- The hard centre of a toy car's wheel, between axle and soft tyre. Four a car, 80,000 a year.
- Datum: the end of the axle, which is plain steel wire, 2 mm ±0.013, with a 0.3 mm chamfer.
- A loose sleeve, Ø4 with a 2.2 mm bore, runs against the rim. The rim must meet it 8.5 mm inboard of the datum.
- Tyre: elastic. Its seat is Ø26.4, with a groove Ø28.4 and 1.4 mm wide, which begins 1.1 mm inboard of the datum and ends at a web with a 6 mm hole.
- The tyre must not creep off sideways.
- Torque: up to 10 mN m, either way.
- A child pushes the wheel on with no more than 70 N, and no glue.
- Moulds must open straight, without slides. The outer face is in view and should look like a racer's wheel.

Polypropylene stretches over the axle without cracking, and 80,000 a year pay for a mould.

The bore is blind, so the axle's end stops the wheel in the right place, and the boss reaches 8.5 mm inboard to meet the sleeve. Most of the bore is a 2.05 mm guide that sets the wheel straight. Only the last 1.7 mm, at 1.94 mm, grips. That keeps the push near 40 N, which gives 40 N x 1 mm = 40 mN m when new, at nominal size. The tightest fit, for the push, and the loosest, for the grip, must be tested.

A 29 mm flange snaps into the tyre's groove. Its inboard side is a ramp that leads it in; its outboard side is square and holds the tyre. The mould parts at the flange, so neither side is an undercut.

The face is 1.5 mm thick, with six windows between 2.7 mm spokes, six dimples and a hexagon for looks. The barrel is 1.2 mm thick.

The part in build123d (millimetres):

```python
"""Rim. The outer face lies on z = 0 and the axle's end, the datum, on z = -1.5; -z points inboard."""

import math
from build123d import *

PLY = 2
REAR_AXLE_L = 80
COLLAR_L = 8
END_FLOAT = 0.5
LEAD_IN, GUIDE_BORE = 0.3, 2.05
RIM_LAND = (1.94, 1.7)  # the buyer pushes a wheel on with 40 N
REAR_Y = 21
RIM_R, RIM_W, RIM_WALL, RIM_FACE = 13.5, 4, 1.2, 1.5
RIM_BOSS_D = 4.6
RIM_BOSS_L = REAR_AXLE_L / 2 + RIM_FACE - (REAR_Y + PLY + END_FLOAT + COLLAR_L)
FLANGE_R, FLANGE_T, FLANGE_LAND = 14.5, 1.4, 0.5
FLANGE_Z = FLANGE_T - RIM_W
SPOKES = 6
SPOKE_W = 2.7
SPOKE_WINDOW_R = (5.3, 11)
DIMPLE_D, DIMPLE_R, DIMPLE_DEPTH = 1.3, 3.8, 0.7
HEXAGON_AF, HEXAGON_DEPTH = (3.2, 4.2), 0.4
DRAFT, INSIDE_R = 0.6, 0.5
TYRE_STRETCH = 0.3  # the tyre is stretched over the rim and its flange
TYRE_BORE_R = RIM_R - TYRE_STRETCH
UNDER_TOP = (Align.CENTER, Align.CENTER, Align.MAX)


def outline(points):
    """A polygon through the points, where they lie and in either sense."""
    area = sum(a[0] * b[1] - b[0] * a[1] for a, b in zip(points, points[1:] + points[:1]))
    return Face(Wire.make_polygon(points if area > 0 else points[::-1]))


def pressed_bore(length, land):
    """What is cut from a hub that stands on z = 0, where the shaft goes in: lead-in, guide and tight land."""
    guide, tight, step = GUIDE_BORE / 2, land[0] / 2, length - land[1]
    with BuildPart() as bore:
        with BuildSketch(Plane.XZ):
            add(outline([(0, 0), (guide + LEAD_IN, 0), (guide, LEAD_IN), (guide, step - LEAD_IN), (tight, step), (tight, length), (0, length)]))
        revolve(axis=Axis.Z)
    return bore.part


lean = math.tan(math.radians(DRAFT))
inside, boss = RIM_R - RIM_WALL, RIM_BOSS_D / 2
with BuildPart() as rim:
    with BuildSketch(Plane.XZ) as section:  # face, barrel with its flange, and boss
        add(outline([(0, 0), (RIM_R - LEAD_IN, 0), (RIM_R, -LEAD_IN), (RIM_R, FLANGE_Z), (FLANGE_R, FLANGE_Z),
                     (FLANGE_R, FLANGE_Z - FLANGE_LAND), (TYRE_BORE_R, -RIM_W),
                     (inside + lean * (RIM_W - RIM_FACE), -RIM_W), (inside, -RIM_FACE),
                     (boss, -RIM_FACE), (boss - lean * (RIM_BOSS_L - RIM_FACE), -RIM_BOSS_L), (0, -RIM_BOSS_L)]))
        fillet(section.vertices().filter_by(lambda v: math.isclose(v.Y, -RIM_FACE)), INSIDE_R)
    revolve(axis=Axis.Z)
    with Locations((0, 0, -RIM_BOSS_L)):
        add(pressed_bore(RIM_BOSS_L - RIM_FACE, RIM_LAND), mode=Mode.SUBTRACT)
    with BuildSketch() as windows:
        Circle(SPOKE_WINDOW_R[1])
        Circle(SPOKE_WINDOW_R[0], mode=Mode.SUBTRACT)
        with PolarLocations(RIM_R / 2, SPOKES, 180 / SPOKES):
            Rectangle(RIM_R, SPOKE_W, mode=Mode.SUBTRACT)
        fillet(windows.vertices(), 0.6)
    extrude(amount=-RIM_FACE, mode=Mode.SUBTRACT)
    with PolarLocations(DIMPLE_R, SPOKES):
        Cylinder(DIMPLE_D / 2, DIMPLE_DEPTH, align=UNDER_TOP, mode=Mode.SUBTRACT)
    with BuildSketch():
        RegularPolygon(HEXAGON_AF[1] / 2, 6, major_radius=False, rotation=30)
        RegularPolygon(HEXAGON_AF[0] / 2, 6, major_radius=False, rotation=30, mode=Mode.SUBTRACT)
    extrude(amount=-HEXAGON_DEPTH, mode=Mode.SUBTRACT)

result = rim.part
```
